A bought LED lamp bar, 140 x 28 mm with 3 mm corners and 11.5 mm deep, has to be framed in the nose of a small vehicle, one each side. The nose is a 4 mm plastic skin, crowned sideways to 1,150 mm radius, with an opening 156 x 40 mm and 5 mm corners; the frame should lie flush with it, and the lamp's face lies 2.5 mm behind the crown's highest point. Both joints are glued and must keep out rain. Needs come to 20 a year, and the same piece should fit left and right.

Twenty a year don't pay for a mould, so the bezel is printed in PA12 powder and painted black.

Outside it measures 154.4 x 39.3 mm, which leaves room in the opening for paint, glue and the routed edge's scatter. Its window is 140.7 x 28.7 mm, 0.7 mm over the lamp for the same reason. What remains is a frame 5.3 mm wide above and below and 6.9 mm at the ends.

The front is cut to the nose's 1,150 mm radius, so it lies flush. That drops it by 2.1 mm at the lamp's ends, 70 mm out, and the flat lens, 2.5 mm back, still stays just below the surface there.

At 8 mm deep in the middle, the frame is twice as deep as the skin and gives the lamp's glue joint 5.5 mm of height. It is symmetrical, so there is no left or right.

CAD program (FreeCAD, mm):

```python
"""Headlamp bezel."""

import FreeCAD as App
import Part
from FreeCAD import Vector

FRONT_R = 1150
FIT_ROOM = 0.7  # by which an oblong opening is larger than its fitting, for paint, adhesive and the scatter of both
HEADLAMP_W = 156
HEADLAMP_H = 40
HEADLAMP_LENS = (140, 28)


def rounded_block(width, height, radius, z_min, z_max):
    """Block centred on the z axis, with its upright edges rounded."""
    block = Part.makeBox(width, height, z_max - z_min, Vector(-width / 2, -height / 2, z_min))
    upright = [e for e in block.Edges if e.BoundBox.ZLength > 1]
    return block.makeFillet(radius, upright)


# both blocks stand proud of the nose, which then trims the front
bezel = rounded_block(HEADLAMP_W - 1.6, HEADLAMP_H - FIT_ROOM, 5, -8, 1)
opening = rounded_block(HEADLAMP_LENS[0] + FIT_ROOM, HEADLAMP_LENS[1] + FIT_ROOM, 3, -9, 2)
bezel = bezel.cut(opening)

nose = Part.makeCylinder(FRONT_R, HEADLAMP_H, Vector(0, 0, -HEADLAMP_H / 2))
nose.rotate(Vector(0, 0, 0), Vector(1, 0, 0), 90)
nose.translate(Vector(0, 0, -FRONT_R))
bezel = bezel.common(nose)  # flush with the nose

result = bezel
Part.show(result)
```
